This body joins a vacuum pump's iron pumping stack and oil case, in front, to the motor 86 mm behind; an 18 mm shaft passes an 18×30×8 seal to a 40 mm coupling lying 24 to 74 mm back, whose front screw is reached from the side. From the shaft (right, up, seen from the motor), the stack has M6 bolts at (±42, 14) and (±29, −39), 8 mm dowels at (±40.5, −21), suction at (−34, 40) and ballast air at (34, 42); the case has M6 screws at (±62.5, 86) and (±62.5, −80), the motor a 100 mm spigot and M6 bolts at (±55, ±55). Suction flange and M12×1 air valve sit above their ports at height 94, 27 mm back; the base, at −89, has M8 bolts at ±33, 16 and 70 mm back. It reaches 80 °C and lifts the 30 kg pump; 3,000 yearly.

The coupling needs a room that opens to the motor and to the side. I make it 122 mm wide behind the 100 mm spigot bore, so it takes sand cores, and the body is cast in A356 to keep the pump light. The pattern parts at mid-width with 1.5° of draft; ends, top and bottom carry 2.5 mm of stock for milling.

In front, a 48 mm tunnel clears the coupling by 4 mm all round. Openings of 38 × 56 mm lie on both sides, and the front hub's screw is set through one of them.

Seal seat and dowel holes are bored from the front face in one set-up. The dowel holes are 8.1 mm: over 81 mm, aluminium outgrows iron by 81 × 12×10⁻⁶ × 60 K = 0.06 mm, or 0.03 at each dowel, and there is 0.05 to spare.

A 16 mm riser from the top meets the 14 mm suction drilling. A 6 mm hole below drains any oil that passes the seal. The M8 lifting eyes screw into a ledge at height 73.

The model, in build123d:

```python
"""Centre housing."""

from functools import cache
from math import radians, sqrt, tan
from build123d import *

PITCH = {3: 0.5, 4: 0.7, 5: 0.8, 6: 1, 8: 1.25}
GLAND = {2: (2.5, 1.55), 2.5: (3, 2)}  # O-ring cord: width and depth of its groove


def square(half_x, half_y, x=0, y=0):
    return [(x + i * half_x, y + j * half_y) for i, j in ((-1, -1), (1, -1), (1, 1), (-1, 1))]


def pair(x, y):
    return [(-x, y), (x, y)]


CASE_SCREWS = square(62.5, 83, y=3)
PLUG_SEAT = (17.2, 1.5)
BODY_L, BODY_W, BODY_TOP, BODY_BOTTOM, LEDGE_X, LEDGE_Z = 86, 141, 94, -89, 57, 73
BODY_STOCK, SAND_DRAFT = 2.5, 1.5
PAD_L, PAD_Y, PAD_Z, PAD_SLOPE = 68, 78.5, (-49, 40), 7
FOOT_Y, FOOT_H, RECESS_X, RECESS_DEPTH = 81, 15, (12, 79), 10
VENT_X, VENT_W, VENT_Z, VENT_DEPTH = 76.5, 5, [(-44, -8.5), (1.5, 38)], 16  # milled with round ends
PLATE_PITCH = 76
PLATE_X, PLATE_Z = PAD_L / 2, sum(PAD_Z) / 2  # a like cover lies on the far side
CHAMBER_D, CHAMBER_X, ACCESS_X, ACCESS_Z = 122, (44, 80), (22, 60), (-30, 26)  # cored
HOLLOW_W, HOLLOW_X, HOLLOW_Z, HUB_ROOM = 38, (14, 52), (-76, 74), 48  # cored
MOTOR_BOLTS = square(55, 55)
SPIGOT_D, SEAL_SIZE, SEAL_DEPTH, SEAL_SHOULDER, SEAL_LEAD, SHAFT_RING = 100, (18, 30, 8), 9, 24, 0.8, (36, 2)
WEEP, WEEP_D, HOUSING_FIT = (33, 0), 6, 0.1  # oil that passes the seal drips out through the base; the dowels leave room for heat
EYES = [(77.5, -62.5), (77.5, 62.5)]
EYE_TAP = (8, 15)
BASE_BOLTS, BASE_TAP = square(27, 33, x=BODY_L / 2), (8, 15.5)
CASE_TAP, TIE_TAP, MOTOR_TAP, PLATE_TAP, BALLAST_TAP = (6, 11.2), (6, 14.2), (6, 13), (3, 6.5), (12, 15.6, 1)
TOP_X = 27
INLET_SCREWS, INLET_TAP, INLET_SEAL = square(19, 19), (4, 9.2), (27, 2.5)
SCREEN_D, SCREEN_T, RISER_D, RISER_DEPTH = 24, 0.5, 16, 58
SEAT_D = 3
AIR_BALL = 6
AIR_BALL_SEAT_Z = -4
AIR_SPRING = (5.4, 0.35, 15)
AIR_POCKET = 6
AIR_BALL_Z = AIR_BALL_SEAT_Z - sqrt(AIR_BALL**2 - SEAT_D**2) / 2
AIR_SPRING_Z = AIR_BALL_Z - sqrt(AIR_BALL**2 - (AIR_SPRING[0] - 2 * AIR_SPRING[1]) ** 2) / 2 - AIR_SPRING[2]
TIE_BOLTS = pair(42, 14) + pair(29, -39)
DOWELS = pair(40.5, -21)
DOWEL_D = 8
DOWEL_OUT = 8
INLET = (-34, 40)
INLET_D = 14
INLET_RING = (17, 2)
AIR = (34, 42)
AIR_D = 4
AIR_RING = (9, 2)
ABOVE = (Align.CENTER, Align.CENTER, Align.MIN)
BELOW = (Align.CENTER, Align.CENTER, Align.MAX)


def across(x):
    """The plane across the shaft at x; its places are (y, height)."""
    return Plane.YZ.offset(x)


def bore(plane, spots, d, depth):
    """Holes that go in against the plane's normal, or along it if depth is negative."""
    with Locations(plane), Locations(*spots):
        Cylinder(d / 2, abs(depth), align=BELOW if depth > 0 else ABOVE, mode=Mode.SUBTRACT)


def tap_drill(d, depth, pitch=None):
    """Diameter and depth of the drilled hole under a thread."""
    pitch = pitch or PITCH[d]
    return round(d - pitch + 0.01, 1), depth + 1.7 * pitch * (1 if depth > 0 else -1)


def tapped(plane, spots, d, depth, pitch=None):
    bore(plane, spots, d, depth)
    bore(plane, spots, *tap_drill(d, depth, pitch))


def gland(plane, spot, ring, depth):
    """The face groove of an O-ring (bore, cord); depth as for bore()."""
    mean, width = sum(ring) / 2, GLAND[ring[1]][0]
    with BuildSketch(plane) as outline, Locations(spot):
        Circle(mean + width / 2)
        Circle(mean - width / 2, mode=Mode.SUBTRACT)
    extrude(outline.sketch, -depth, dir=plane.z_dir, mode=Mode.SUBTRACT)


def channel(plane, start, end, width, depth):
    """A milled slot between two centres; depth as for bore()."""
    with BuildSketch(plane) as outline:
        with BuildLine(mode=Mode.PRIVATE) as path:
            Line(start, end)
        SlotArc(path.wire(), width)
    extrude(outline.sketch, -depth, dir=plane.z_dir, mode=Mode.SUBTRACT)


def seal_seat(plane, d, depth):
    """The seat of a shaft seal, against the plane's normal, with a lead-in of 30 degrees."""
    bore(plane, [(0, 0)], d, depth)
    with Locations(plane):
        Cone(d / 2, d / 2 + SEAL_LEAD * tan(radians(30)), SEAL_LEAD, align=BELOW, mode=Mode.SUBTRACT)


def housing_outline(stock=0):
    """Side view of the housing, as (x, height)."""
    x0, x1, z0, z1 = -stock, BODY_L + stock, BODY_BOTTOM - stock, BODY_TOP + stock
    return [(x0, z0), (x1, z0), (x1, LEDGE_Z + stock), (LEDGE_X + stock, LEDGE_Z + stock), (LEDGE_X + stock, z1), (x0, z1)]


@cache
def housing_outside():
    """The casting's outside, with stock on its ends, top and bottom. It parts at y = 0."""
    side, draft = Plane.XZ.offset(BODY_W / 2), tan(radians(SAND_DRAFT))
    pad_h, foot_h = PAD_Y - BODY_W / 2, FOOT_Y - BODY_W / 2
    with BuildPart() as body:
        for plane, stock in ((Plane.XZ, BODY_STOCK + draft * BODY_W / 2), (side, BODY_STOCK)):
            with BuildSketch(plane):
                Polygon(*housing_outline(stock), align=None)
        loft(ruled=True)
        for plane, grow, slope in ((side, 0, PAD_SLOPE), (side.offset(pad_h), -draft * pad_h, 0)):
            with BuildSketch(plane), Locations((-BODY_STOCK - grow, PAD_Z[0] - grow)):
                Rectangle(PAD_L + BODY_STOCK + 2 * grow, PAD_Z[1] - PAD_Z[0] + slope + grow, align=Align.MIN)
        loft(ruled=True)
        with BuildSketch(side), Locations((-BODY_STOCK, BODY_BOTTOM - BODY_STOCK)):
            Rectangle(BODY_L + 2 * BODY_STOCK, FOOT_H + BODY_STOCK, align=Align.MIN)
        extrude(amount=foot_h, taper=SAND_DRAFT)
        with BuildSketch(side), Locations((sum(RECESS_X) / 2, (BODY_BOTTOM + FOOT_H + PAD_Z[0]) / 2)):
            RectangleRounded(RECESS_X[1] - RECESS_X[0], PAD_Z[0] - BODY_BOTTOM - FOOT_H - 1, 4)
        extrude(amount=-RECESS_DEPTH, taper=2, mode=Mode.SUBTRACT)
        mirror(about=Plane.XZ)
    return body.part


@cache
def housing_core(prints=0):
    """The room for the coupling, open to the motor and to both side covers."""
    with BuildPart() as core:
        with Locations(across(CHAMBER_X[0])):
            Cylinder(CHAMBER_D / 2, CHAMBER_X[1] - CHAMBER_X[0], align=ABOVE)
        fillet(core.edges().filter_by(GeomType.CIRCLE), 3)
        with Locations(across(CHAMBER_X[0])):
            Cylinder(SPIGOT_D / 2 - BODY_STOCK, BODY_L + 5 + prints - CHAMBER_X[0], align=ABOVE)
        with Locations(across(HOLLOW_X[0] + 5)):
            Cylinder(HUB_ROOM / 2, CHAMBER_X[0] - HOLLOW_X[0], align=ABOVE)
        with BuildSketch(Plane.XZ), Locations((sum(ACCESS_X) / 2, sum(ACCESS_Z) / 2)):
            RectangleRounded(ACCESS_X[1] - ACCESS_X[0], ACCESS_Z[1] - ACCESS_Z[0], 6)
        extrude(amount=PAD_Y + prints, both=True)
        with BuildPart() as hollow:
            with Locations((sum(HOLLOW_X) / 2, 0, sum(HOLLOW_Z) / 2)):
                Box(HOLLOW_X[1] - HOLLOW_X[0], HOLLOW_W, HOLLOW_Z[1] - HOLLOW_Z[0])
            fillet(hollow.edges(), 5)
    return core.part


INLET_TOP, BALLAST_TOP = (TOP_X, INLET[0]), (TOP_X, AIR[0])
PLATE_SCREWS = [(PLATE_X, PLATE_Z + k * PLATE_PITCH / 2) for k in (-1, 1)]

front, rear, top = across(0), across(BODY_L), Plane.XY.offset(BODY_TOP)
with BuildPart() as body:
    add(housing_outside())
    add(housing_core(), mode=Mode.SUBTRACT)
    with BuildSketch(Plane.XZ):
        Polygon(*housing_outline(), align=None)
    extrude(amount=BODY_W, both=True, mode=Mode.INTERSECT)
    # Toward the oil case
    tapped(front, CASE_SCREWS, CASE_TAP[0], -CASE_TAP[1])
    tapped(front, TIE_BOLTS, TIE_TAP[0], -TIE_TAP[1])
    bore(front, DOWELS, DOWEL_D + HOUSING_FIT, -DOWEL_OUT - 2)
    seal_seat(Plane(front.origin, front.x_dir, -front.z_dir), SEAL_SIZE[1], SEAL_DEPTH)
    bore(front, [(0, 0)], SEAL_SHOULDER, -HOLLOW_X[0])
    gland(front, (0, 0), SHAFT_RING, -GLAND[SHAFT_RING[1]][1])
    for spot, d, ring in ((INLET, INLET_D, INLET_RING), (AIR, AIR_D, AIR_RING)):
        bore(front, [spot], d, -TOP_X - 3)
        gland(front, spot, ring, -GLAND[ring[1]][1])
    # Toward the motor and the base
    bore(rear, [(0, 0)], SPIGOT_D, BODY_L - CHAMBER_X[1])
    tapped(rear, MOTOR_BOLTS, *MOTOR_TAP)
    tapped(Plane.XY.offset(BODY_BOTTOM), BASE_BOLTS, BASE_TAP[0], -BASE_TAP[1])
    bore(Plane.XY.offset(BODY_BOTTOM), [WEEP], WEEP_D, BODY_BOTTOM - HOLLOW_Z[0] - 1)
    # Inlet, ballast and eye bolts
    bore(top, [INLET_TOP], RISER_D, RISER_DEPTH)
    bore(top, [INLET_TOP], SCREEN_D + 0.5, SCREEN_T + 0.1)
    gland(top, INLET_TOP, INLET_SEAL, GLAND[INLET_SEAL[1]][1])
    tapped(top, [(TOP_X + x, INLET[0] + y) for x, y in INLET_SCREWS], *INLET_TAP)
    bore(top, [BALLAST_TOP], *PLUG_SEAT)
    tapped(top, [BALLAST_TOP], *BALLAST_TAP)
    bore(top, [BALLAST_TOP], AIR_POCKET, -AIR_SPRING_Z)
    bore(top, [BALLAST_TOP], AIR_D, BODY_TOP - AIR[1])
    tapped(Plane.XY.offset(LEDGE_Z), EYES, *EYE_TAP)
    # Cover screws and vents on both sides
    for side in (1, -1):
        tapped(Plane.XZ.offset(side * PAD_Y), PLATE_SCREWS, PLATE_TAP[0], side * PLATE_TAP[1])
        for low, high in VENT_Z:
            channel(Plane.XZ.offset(side * BODY_W / 2), (VENT_X, low), (VENT_X, high), VENT_W, side * VENT_DEPTH)

result = body.part
```
